We need the room-side handle of an interior door lever set. Seen from the room, its grip points left. It pushes onto a drive peg that stands 26 mm out of the rose's face: 19.4 mm round, with flats 14 mm apart facing up and down, all tapering 1 degree a side. Each flat has a 5.1 mm seat, 1.2 mm deep and 11 mm from the rose, for an M5 set screw 6 mm long, which must not show from above. The hub turns against a 26.4 mm ring flush with the rose.

Keep it within 150 mm overall and 55 mm from the rose, with 20 mm of finger room behind the grip. A spring of 0.21 Nm holds it level, so its own weight may turn it with 0.14 Nm at most. Loads are 20 Nm of turning, from a hand about 110 mm out, and a 200 N pull 60 mm out. Daily wiping, bright finish, 200,000 a year.

The weight limit and the bright finish point to a cored zinc die casting, polished and chromed. It is 133 mm long with a 25 mm hub, and the grip's front stands 45.5 mm from the rose. The grip is 20 mm deep, so 25.5 mm is left for fingers.

Three pockets cored from below, where they don't show, take out about 58 g and leave 3 mm of metal on top with 2.5 mm ribs between. The weight then turns the peg with about 0.07 Nm. At the first pocket 20 Nm gives roughly 95 MPa, which zinc carries easily.

The socket follows the peg's taper with 0.15 mm of play across it. It runs on to 39 mm, past the peg's end, to keep the hub from being a solid lump. The set screw comes in from underneath, through about 5.6 mm of wall, which is enough thread for an M5.

The part in CadQuery (millimetres):

```python
"""Inner lever. The other hand; for a door that is hung the other way, the two levers change places."""

import math
import cadquery as cq

LEVER_L, HUB_D, HUB_L = 133, 25, 43
HUB_AF, HUB_FLAT_SLOPE = 22.2, 3
GRIP_H, GRIP_W, GRIP_CROWN, GRIP_FRONT, TIP_CROWN = 11.6, 20, 1.6, 45.5, 0.4
SWEEP_FROM, SWEEP_TO = 11, 21  # the hub's face sweeps out to the grip's crest
SOCKET_DEEP = 39
HOLLOWS, HOLLOW_FROM, HOLLOW_W, HOLLOW_DEEP, HOLLOW_RIB = 3, 13.5, 11, 8.6, 2.5  # coring under the grip
SET_SCREW_D = 5
SET_SCREW_Z = 11
PEG_D = 19.4
PEG_AF = 14
PEG_PLAY = 0.15
PEG_DRAFT = 1


def tan(degrees):
    return math.tan(math.radians(degrees))


def peg_section(play):
    r, y = (PEG_D + play) / 2, (PEG_AF + play) / 2
    x = math.sqrt(r**2 - y**2)
    return (
        cq.Workplane("XY")
        .moveTo(x, -y)
        .threePointArc((r, 0), (x, y))
        .lineTo(-x, y)
        .threePointArc((-r, 0), (-x, -y))
        .close()
    )


def make_outer_lever():
    tip = LEVER_L - HUB_D / 2
    back = GRIP_FRONT - GRIP_W
    pitch = (tip - 1 - HOLLOW_FROM) / HOLLOWS

    # grip
    lever = (
        cq.Workplane("YZ")
        .moveTo(GRIP_H / 2, GRIP_FRONT - GRIP_CROWN)
        .threePointArc((0, GRIP_FRONT), (-GRIP_H / 2, GRIP_FRONT - GRIP_CROWN))
        .lineTo(-GRIP_H / 2, back + GRIP_CROWN)
        .threePointArc((0, back), (GRIP_H / 2, back + GRIP_CROWN))
        .close()
        .extrude(tip + 1)
        .edges("|X")
        .fillet(0.8)
    )

    # crowned tip
    crown = (
        cq.Workplane("XY")
        .moveTo(tip - 4 * TIP_CROWN, GRIP_H)
        .threePointArc((tip, 0), (tip - 4 * TIP_CROWN, -GRIP_H))
        .lineTo(LEVER_L, -GRIP_H)
        .lineTo(LEVER_L, GRIP_H)
        .close()
        .extrude(GRIP_FRONT + 1)
    )
    lever = lever.cut(crown).faces(">X").edges().fillet(0.6)

    hub = cq.Workplane("XY").circle(HUB_D / 2).extrude(GRIP_FRONT).faces("<Z").edges().chamfer(0.3)
    lever = lever.union(hub)

    # face of the hub
    face = (
        cq.Workplane("XZ")
        .moveTo(SWEEP_TO, GRIP_FRONT)
        .lineTo(SWEEP_TO + 2, GRIP_FRONT + 1)
        .lineTo(-HUB_D, GRIP_FRONT + 1)
        .lineTo(-HUB_D, HUB_L)
        .lineTo(SWEEP_FROM, HUB_L)
        .tangentArcPoint((SWEEP_TO, GRIP_FRONT), relative=False)
        .close()
        .extrude(HUB_D, both=True)
    )
    lever = lever.cut(face)

    # flats that run out along the hub
    flat = (
        cq.Workplane("YZ")
        .moveTo(HUB_AF / 2, HUB_L)
        .lineTo(HUB_AF / 2 + HUB_L * tan(HUB_FLAT_SLOPE), 0)
        .lineTo(HUB_D, 0)
        .lineTo(HUB_D, HUB_L)
        .close()
        .extrude(HUB_D, both=True)
    )
    lever = lever.cut(flat).cut(flat.mirror("XZ"))

    hollow_l = pitch - HOLLOW_RIB
    hollow_section = (
        cq.Sketch()
        .push([(GRIP_FRONT - GRIP_W / 2, HOLLOW_FROM + i * pitch + hollow_l / 2) for i in range(HOLLOWS)])
        .rect(HOLLOW_W, hollow_l)
        .reset()
        .vertices()
        .fillet(3)
        .reset()
    )
    hollows = (
        cq.Workplane("ZX", origin=(0, -GRIP_H / 2, 0))
        .placeSketch(hollow_section)
        .extrude(HOLLOW_DEEP, taper=2)
        .faces(">Y")
        .edges()
        .fillet(1.5)
    )
    rims = cq.selectors.BoxSelector(
        (HOLLOW_FROM - 1, -GRIP_H / 2 - 0.1, back + 4),
        (tip - 2, -GRIP_H / 2 + 0.1, GRIP_FRONT - 4),
    )
    lever = lever.cut(hollows).edges(rims).fillet(0.5)

    socket = peg_section(PEG_PLAY).extrude(SOCKET_DEEP, taper=PEG_DRAFT).faces(">Z").edges().fillet(1)
    set_screw = (
        cq.Workplane("XZ", origin=(0, -HUB_D / 2, SET_SCREW_Z))
        .circle(SET_SCREW_D / 2)
        .extrude(-HUB_D / 2)
    )
    return lever.cut(socket).cut(set_screw)


result = make_outer_lever().mirror("YZ")
```
